Needed: the lid of a turntable's box, which also steadies the top of the spindle housing. Datum: box centre, z = 0 on the shells' top; mm.
- Housing at (9, -26): 64 neck, six M6 on radius 41 from 30°. It pushes sideways with 1,700 N.
- Posts, M8: (-39, -99), (-59, 12), (77, -64), (77, 12).
- Shell nuts, M4, flush heads: (±118, ±112), (±48.5, ±112), x = ±137 at y = -94, -30.5, -12.5, 41, 94. M6: (-133, -1), (-133, 69).
- Sensor through the lid at (-54.8, -43), with an 8.1 nut below; its plate's M3 screws: (-56.4, -17.3), (-43.4, -66.1). Cable clip, M4: (84, -8).
- Two M16 sockets face +x at y = -50 and -84, z = -34, each with M3 on a 20 square. They stay wired when the shells come off. Shell end: x = 150, edge R7.5.
- Warm air leaves along the rear edge.

The side load lies in the plate's own plane: 1,700 N over six screws is about 283 N each. So 3 mm S235 is enough, and it also takes the small M3 and M4 threads. It is laser-cut and bent once.

The sockets must stay when the shells come off, so they belong to the lid. An apron 96 mm wide turns down over the end wall and reaches 61 mm below the top surface. Its inside bend radius of 8 mm passes round the shell's R7.5 edge, and its inner face stands 0.5 mm off the wall.

The hole for the neck is 65 mm and those for its screws are 7 mm. This play lets the lid settle on posts and housing before it is clamped. A 16 x 12 mm opening leaves the sensor's lower nut free. Slanted slots along the rear edge, 3.5 mm wide measured along it, let the warm air out. The M4 heads lie in 9 mm countersinks.

The part in CadQuery (millimetres):

```python
"""Top plate."""

from math import asin, cos, degrees, radians, sin
import cadquery as cq

CLEAR = {3: 3.4, 4: 4.5, 5: 5.5, 6: 6.6, 8: 9}


def polar(r, angle, about=(0, 0)):
    return about[0] + r * cos(radians(angle)), about[1] + r * sin(radians(angle))


def ring(r, count, start=0, about=(0, 0)):
    return [polar(r, start + 360 * k / count, about) for k in range(count)]


def corners(x, y, about=(0, 0)):
    return [(about[0] + a * x, about[1] + b * y) for a in (-1, 1) for b in (-1, 1)]


BODY_L = 300
BODY_W = 250
SHELL_H = 186
EDGE_R = 7.5
PLATE_L, PLATE_W, PLATE_T, PLATE_R = BODY_L - 2 * EDGE_R, BODY_W - 2 * EDGE_R, 3, 1.5
SEAM_Y = -21.5
COVER_EDGE, SINK_D = 5.5, 9
COVER_SCREWS = [*corners(118, PLATE_W / 2 - COVER_EDGE), *corners(48.5, PLATE_W / 2 - COVER_EDGE),
                *[(side * (PLATE_L / 2 - COVER_EDGE), y) for side in (-1, 1) for y in (-94, -30.5, -12.5, 41, 94)]]
TIE_SCREWS = [(-133, -1), (-133, 69)]  # two heavier cover screws over the handle
APRON_W, APRON_H, APRON_R = PLATE_W / 2 + SEAM_Y, 61, 8
FOOT_H = 1.5
SHELL_Z = FOOT_H + PLATE_T
TOP_Z = SHELL_Z + SHELL_H
VENT_H, VENT_W = 11.5, 3.5
TOP_VENT_PITCH, TOP_VENT_FIRST, TOP_VENT_END, TOP_VENT_Y, TOP_VENTS = 12.5, -131.5, 125.5, 86.5, 21
AXIS = (9, -26)
SPOKES = 8
SLOT_R = 66
SENSOR_Y = -43
SENSOR_ANGLE = 180 + degrees(asin((AXIS[1] - SENSOR_Y) / SLOT_R))
SENSOR = polar(SLOT_R, SENSOR_ANGLE, AXIS)
SENSOR_SCREWS = [polar(SLOT_R, SENSOR_ANGLE + side * 180 / SPOKES, AXIS) for side in (-1, 1)]  # a key reaches them through slots in the disc that turns above the lid
POSTS = [(-39, -99), *corners(68, 38, AXIS)[1:]]  # round the lid's centre of mass; all four stand under that turning disc, outside the disc's slots
LID_CLIP = (84, -8)
HOUSING_SCREW_R = 41
HOUSING_NECK_D = 64
HOUSING_LID_SCREWS = ring(HOUSING_SCREW_R, 6, 30, AXIS)
LID_HOLE, LID_SCREW_HOLE = HOUSING_NECK_D + 1, 7  # as much play as the post bolts have
RECEPTACLES_Y = (-50, -84)
RECEPTACLE_Z = TOP_Z - 34
RECEPTACLE_HOLES = 20
APRON_X = PLATE_L / 2 + APRON_R + PLATE_T


def vent(first, low, way, lo, hi):
    """Corners of one slanted slot that starts at first and rises along way, trimmed to lie between lo and hi."""
    points = [(first, low), (first + VENT_W, low), (first + VENT_W + way * VENT_H, low + VENT_H), (first + way * VENT_H, low + VENT_H)]
    for limit, side in ((lo, 1), (hi, -1)):
        kept = []
        for a, b in zip(points, points[1:] + points[:1]):
            inside_a, inside_b = side * (a[0] - limit) >= 0, side * (b[0] - limit) >= 0
            kept += [a] * inside_a
            if inside_a != inside_b:
                kept.append((limit, a[1] + (b[1] - a[1]) * (limit - a[0]) / (b[0] - a[0])))
        points = kept
    return points


plate = (
    cq.Workplane("XY")
    .box(PLATE_L, PLATE_W, PLATE_T, centered=(True, True, False))
    .edges("|Z and (<X or >Y)")
    .fillet(PLATE_R)
)

vents = cq.Workplane("XY")
for k in range(TOP_VENTS):
    vents = vents.polyline(vent(TOP_VENT_FIRST + k * TOP_VENT_PITCH, TOP_VENT_Y, 1, -TOP_VENT_END, TOP_VENT_END)).close()
plate = plate.cut(vents.extrude(PLATE_T))

plate = (
    plate.faces(">Z").workplane(origin=(0, 0, PLATE_T))
    # the bearing housing's neck and its six screws, which clamp on lands kept free of powder
    .pushPoints([AXIS]).hole(LID_HOLE)
    .pushPoints(HOUSING_LID_SCREWS).hole(LID_SCREW_HOLE)
    # room for the sensor's lower nut
    .pushPoints([SENSOR]).slot2D(16, 12).cutBlind(-PLATE_T)
    .pushPoints(POSTS).hole(CLEAR[8])
    .pushPoints(TIE_SCREWS).hole(CLEAR[6])
    .pushPoints(SENSOR_SCREWS).hole(3)
    .pushPoints([LID_CLIP]).hole(4)
)

bend = (PLATE_L / 2, -APRON_R)
apron = (
    cq.Workplane("XZ")
    .workplane(offset=PLATE_W / 2)
    .moveTo(PLATE_L / 2, PLATE_T)
    .threePointArc(polar(APRON_R + PLATE_T, 45, bend), (APRON_X, -APRON_R))
    .lineTo(APRON_X, PLATE_T - APRON_H)
    .lineTo(APRON_X - PLATE_T, PLATE_T - APRON_H)
    .lineTo(APRON_X - PLATE_T, -APRON_R)
    .threePointArc(polar(APRON_R, 45, bend), (PLATE_L / 2, 0))
    .close()
    .extrude(-APRON_W)
)
plate = plate.union(apron).edges("|X and <Z").fillet(PLATE_R)

# M16 receptacles
receptacles = [(y, RECEPTACLE_Z - TOP_Z) for y in RECEPTACLES_Y]
receptacle_screws = [p for place in receptacles for p in corners(RECEPTACLE_HOLES / 2, RECEPTACLE_HOLES / 2, place)]
plate = (
    plate.faces(">X").workplane(origin=(APRON_X, 0, 0))
    .pushPoints(receptacles).hole(2 * 8.25, PLATE_T)
    .pushPoints(receptacle_screws).hole(3, PLATE_T)
)

plate = (
    plate.faces(">Z").workplane(origin=(0, 0, PLATE_T))
    .pushPoints(COVER_SCREWS)
    .cskHole(CLEAR[4], SINK_D, 90, PLATE_T)
)

result = plate
```
